- The axis on which a carrier's suspension arm rocks by 3° each way.
- Bearings: two dry PTFE-lined bushes, bore 25, centred about 57 mm apart and 21.5 long.
- Supports: two 12 mm steel lugs outside the bushes, bored 25 and reamed in line, 104 mm over their outer faces.
- Fitting: it goes in from outside, past a finished arm, and must come out again for a change of bushes.
- Nothing may stand out more than 8 mm beyond either lug.
- Load: up to 5.7 kN on the worse bush.
- Dusty floor, no grease. 600 a year.

A dry bush lasts only on a hard, smooth shaft, so I start from hardened shafting and have it ground to 24.96 mm, which slides through lugs and bushes by hand.

It is as long as the lugs are wide over all, 104 mm. A washer on each end then covers the joint between pin and lug and keeps the pin in place. For that, both ends have an M6 thread 16 mm deep, on the axis, in the softer core. With no head or shoulder, the pin goes in either end first, and a 1 mm chamfer keeps its edge off the bushes' lining. It comes out only to the outside: inward, the lift's base stands 93 mm from the lug, too near for a pin of 104 mm.

The diameter has plenty in hand. From lug to bush is about 17 mm, so 5.7 kN bends the pin with 0.1 kN m: 65 MPa on 1,530 mm³.

The part in build123d (millimetres):

```python
"""Pivot pin."""

from build123d import *

PITCH = {3: 0.5, 4: 0.7, 5: 0.8, 6: 1, 8: 1.25, 10: 1.5, 12: 1.75, 16: 2}
TAP_DRILL = {3: 2.5, 4: 3.3, 5: 4.2, 6: 5, 8: 6.8, 10: 8.5, 12: 10.2, 16: 14}
PIVOT_D = 25
PIVOT_HUB_L = 76
PIVOT_PLAY = 0.5
LUG_T = 12
BUSH_FLANGE_T = 1.5
PIVOT_L = PIVOT_HUB_L + 2 * (BUSH_FLANGE_T + PIVOT_PLAY + LUG_T)
FIT = 0.04  # play of the pin in lugs and bushes
LOW, HIGH = (Align.CENTER, Align.CENTER, Align.MIN), (Align.CENTER, Align.CENTER, Align.MAX)
CUT = Mode.SUBTRACT
FLIP = Rot(180, 0, 0)


def bores(points, d, z, depth):
    """Holes down from the height z in the part that is open."""
    with Locations(*[(x, y, z) for x, y in points]):
        Cylinder(d / 2, depth, align=HIGH, mode=CUT)


def tapped(points, d, z, depth):
    """Blind threads, drilled three pitches deeper."""
    bores(points, d, z, depth)
    bores(points, TAP_DRILL[d], z, depth + 3 * PITCH[d])


d = PIVOT_D - FIT
length = PIVOT_L
lower = 6
upper = 6
depth = 16
edge = 1

with BuildPart() as part:
    Cylinder(d / 2, length, align=LOW)
    if edge:
        chamfer(part.edges().filter_by(GeomType.CIRCLE), edge)
    with Locations(FLIP):
        tapped([(0, 0)], lower, 0, depth)
    tapped([(0, 0)], upper, length, depth)

result = part.part
```
